Grippers of up to 3 kg bolt to the end of a robot arm through this piece, which also houses their electronics; it sees 36 N m of torque, dust and splashes, and 1,000 are made a year. With the tool face as datum, that face must follow ISO 9409-1-50-4-M6, and the arm's turning ring meets the piece 39.5 mm behind it: 81 mm across, with a pilot 62.3 mm wide and 6 mm long that carries a 1.5 mm O-ring, eight M3 threads 6.8 mm deep on a 72 mm circle, the first at 22.5°, and a 3 mm pin at 0° that stands 3.5 mm proud. Inside go a 54 mm circuit board on three 10 mm pillars with M3 studs, at radius 20.5 mm and 0°, 120° and 240°, and its wire loops; an M8 panel socket with a 10 mm hexagon faces 180°.

The standard face and the ring's pilot must share an axis, so the piece is turned from 6061-T6, then drilled, milled and anodised.

The tool side has the 63 mm boss, the 31.5 mm recess, four M6 threads on 50 mm and a 6 mm dowel hole. Behind it lies a room 62.4 mm wide and 25.5 mm deep for board and wires. The floor is 8 mm thick over the recess, and the M6 holes, 10 mm deep, stop 4 mm short of the room, so they stay sealed.

Eight long M3 screws go in from the tool side, outside the boss, with their heads sunk 7.5 mm. Each carries 36 / (0.036 × 8) = 125 N. A 20° ramp at the room's mouth leads the O-ring in.

A flat milled 37.5 mm from the axis seats the socket's hexagon. The socket lies between two screws, and the wall there is 6.3 mm thick. The hexagon, 2.5 mm thick, lies wholly in the flat's slot, which is 3 mm deep, and a 10 mm socket spanner is about 14 mm across. The slot is therefore 16 mm high: one of 12 mm would clear the hexagon, but be 2 mm too low for the spanner. 1.2 mm of wall parts the slot from the bores of the screw heads.

The part in CadQuery (millimetres):

```python
"""Tool flange. The tool face lies at z = -49 and looks toward -z; the arm's ring meets the piece at z = -9.5."""

import math
import cadquery as cq

TOOL_OFFSET = 105  # from the arm's fifth axis to the tool face
LEAD_IN = 0.5
M3 = 3
M3_CLEAR = 3.4
M3_DEPTH = 8.5
RAMP = 20
PIN_PROUD = 3.5
NOTCH_WIDTH = 3.1
PILLAR_R = 20.5
SMALL_D = 81
WRIST_CROSS = 56
TOOL_FACE = WRIST_CROSS - TOOL_OFFSET
TOOL_SEAM, TOOL_BOSS, TOOL_BOSS_HIGH, TOOL_RECESS, TOOL_RECESS_DEPTH = -9.5, 63, 7, 31.5, 6
TOOL_CIRCLE, TOOL_THREAD, TOOL_THREAD_DEPTH, TOOL_DOWEL = 50, 6, 10, 6
TOOL_ROOM = 62.4
TOOL_FLOOR = -35
TOOL_RAMP = 1.5
TOOL_SCREWS = 8
TOOL_SCREW_CIRCLE = 72
TOOL_SCREW_SINK = 7.5
PORT_Z, PORT_FLAT, PORT_FLAT_HIGH, PORT_THREAD = -30, 37.5, 16, 8  # the flat's slot lets in a 10 mm socket spanner, about 14 mm across


def half_section(*corners):
    """The half section of a round piece, to revolve about Z. Corners are (diameter, z) or (diameter, z, chamfer)."""
    spots, points = [cq.Vector(c[0] / 2, c[1]) for c in corners], []
    for k, (corner, spot) in enumerate(zip(corners, spots)):
        neighbours = (spots[k - 1], spots[(k + 1) % len(spots)])
        points += [spot + (other - spot).normalized() * corner[2] for other in neighbours] if len(corner) > 2 else [spot]
    return cq.Workplane("XZ").polyline(points).close()


def level(z):
    return cq.Workplane("XY", origin=(0, 0, z))


def screw_circle(z, diameter, count):
    """Places on a screw circle; 0, where the clocking pin sits, lies between two of them."""
    return level(z).polarArray(diameter / 2, 180 / count, 360, count)


step = TOOL_FACE + TOOL_BOSS_HIGH
ramp_d = TOOL_ROOM + 2 * TOOL_RAMP * math.tan(math.radians(RAMP))
port_plane = cq.Plane(origin=(-PORT_FLAT, 0, PORT_Z), xDir=(0, -1, 0), normal=(-1, 0, 0))

flange = half_section(
    (0, TOOL_FLOOR), (TOOL_ROOM, TOOL_FLOOR), (TOOL_ROOM, TOOL_SEAM - TOOL_RAMP), (ramp_d, TOOL_SEAM), (SMALL_D, TOOL_SEAM, 0.2),
    (SMALL_D, step, LEAD_IN), (TOOL_BOSS, step), (TOOL_BOSS, TOOL_FACE, LEAD_IN), (TOOL_RECESS, TOOL_FACE, LEAD_IN),
    (TOOL_RECESS, TOOL_FACE + TOOL_RECESS_DEPTH), (0, TOOL_FACE + TOOL_RECESS_DEPTH),
).revolve(360, (0, 0, 0), (0, 1, 0))

flange = (
    flange
    .cut(screw_circle(TOOL_FACE, TOOL_CIRCLE, 4).circle(TOOL_THREAD / 2).extrude(TOOL_THREAD_DEPTH))
    .cut(level(TOOL_FACE).pushPoints([(-TOOL_CIRCLE / 2, 0)]).circle(TOOL_DOWEL / 2).extrude(TOOL_RECESS_DEPTH))
    .cut(screw_circle(step, TOOL_SCREW_CIRCLE, TOOL_SCREWS).circle(M3_CLEAR / 2).extrude(TOOL_SEAM - step))
    .cut(screw_circle(step, TOOL_SCREW_CIRCLE, TOOL_SCREWS).circle(M3).extrude(TOOL_SCREW_SINK))
    .cut(level(TOOL_SEAM).pushPoints([(TOOL_SCREW_CIRCLE / 2, 0)]).circle(NOTCH_WIDTH / 2).extrude(-(PIN_PROUD + 1)))
    .cut(level(TOOL_FLOOR).polarArray(PILLAR_R, 0, 360, 3).circle(M3 / 2).extrude(-M3_DEPTH))
    .cut(cq.Workplane(port_plane).rect(SMALL_D, PORT_FLAT_HIGH).extrude(5))
    .cut(cq.Workplane(port_plane).circle(PORT_THREAD / 2).extrude(-8))
)

result = flange
```
